Four of these hold a gear housing behind an upright plate, round a central barrel that stands out of the plate just as far.

- Faces to bridge: 51 mm apart.
- Plate: 10 mm aluminium with M4 threads right through.
- Housing: M3 x 16 screws come from its far side through 7 mm of metal.
- A stalled drive twists the housing with 5.5 N m. If the barrel gave no help, the farthest piece would see 31 N sideways.
- Room: 12 mm across at the housing.
- The piece stays in the plate when the housing comes off.
- Lab air with dust; no paint or plating that flakes.
- Forty a year.

Length matters most here: all four must match the barrel, or the housing is pulled crooked. Turning from 303 bar gives that length and both threads, and passivated stainless needs no coating.

The body is 8 mm round and 51 mm long. One end has an M4 stud 8 mm long, which stays inside the 10 mm plate. Its first 1.8 mm is relieved to 3 mm, so that the shoulder seats flat instead of stopping on the thread's run-out. The other end is tapped M3, 10 mm deep; the screw reaches in by 9.

Held at both ends, the farthest sees 31 × 25.5 = 0.8 N m. About 0.8 kN of preload keeps the shoulder shut against that, which is 110 MPa in the 3 mm neck.

There are no flats; the fitter grips it in soft jaws.

The model, in build123d:

```python
"""Standoff."""

from build123d import *

PITCH = {2: 0.4, 3: 0.5, 4: 0.7, 5: 0.8, 6: 1.0}
LEAD_IN = 0.5
EDGE = 0.3
STANDOFF_D, STANDOFF_L, STANDOFF_STUD, STANDOFF_RELIEF, STANDOFF_TAP = 8, 51, 8, 1.8, 10
DOWN = (Align.CENTER, Align.CENTER, Align.MAX)


def half_section(*corners):
    """Half the section of a turned piece, from corners (diameter, z) or (diameter, z, chamfer)."""
    with BuildSketch() as half:
        Polygon(*[(c[0] / 2, c[1]) for c in corners], align=None)
        for d, z, size in [c for c in corners if len(c) == 3]:
            chamfer(half.vertices().sort_by_distance((d / 2, z, 0))[0], size)
    return Plane.XZ * half.sketch


def holes(places, d, depth, on=Plane.XY):
    """Holes that go from the plane against its normal."""
    with Locations(*[on.location * Pos(*p) for p in places]):
        Cylinder(d / 2, depth, align=DOWN, mode=Mode.SUBTRACT)


def tapped(places, d, depth, on=Plane.XY):
    """Blind threads, drilled three pitches deeper."""
    holes(places, d, depth, on)
    holes(places, d - PITCH[d], depth + 3 * PITCH[d], on)


def under(z):
    """The plane at z that looks down; its y runs against the piece's."""
    return Plane((0, 0, z), x_dir=(1, 0, 0), z_dir=(0, 0, -1))


with BuildPart() as standoff:
    revolve(half_section(
        (0, -STANDOFF_L), (STANDOFF_D, -STANDOFF_L, EDGE), (STANDOFF_D, 0, EDGE), (3, 0), (3, STANDOFF_RELIEF), (4, STANDOFF_RELIEF), (4, STANDOFF_STUD, LEAD_IN), (0, STANDOFF_STUD)), Axis.Z)
    tapped([(0, 0)], 3, STANDOFF_TAP, under(-STANDOFF_L))

result = standoff.part
```
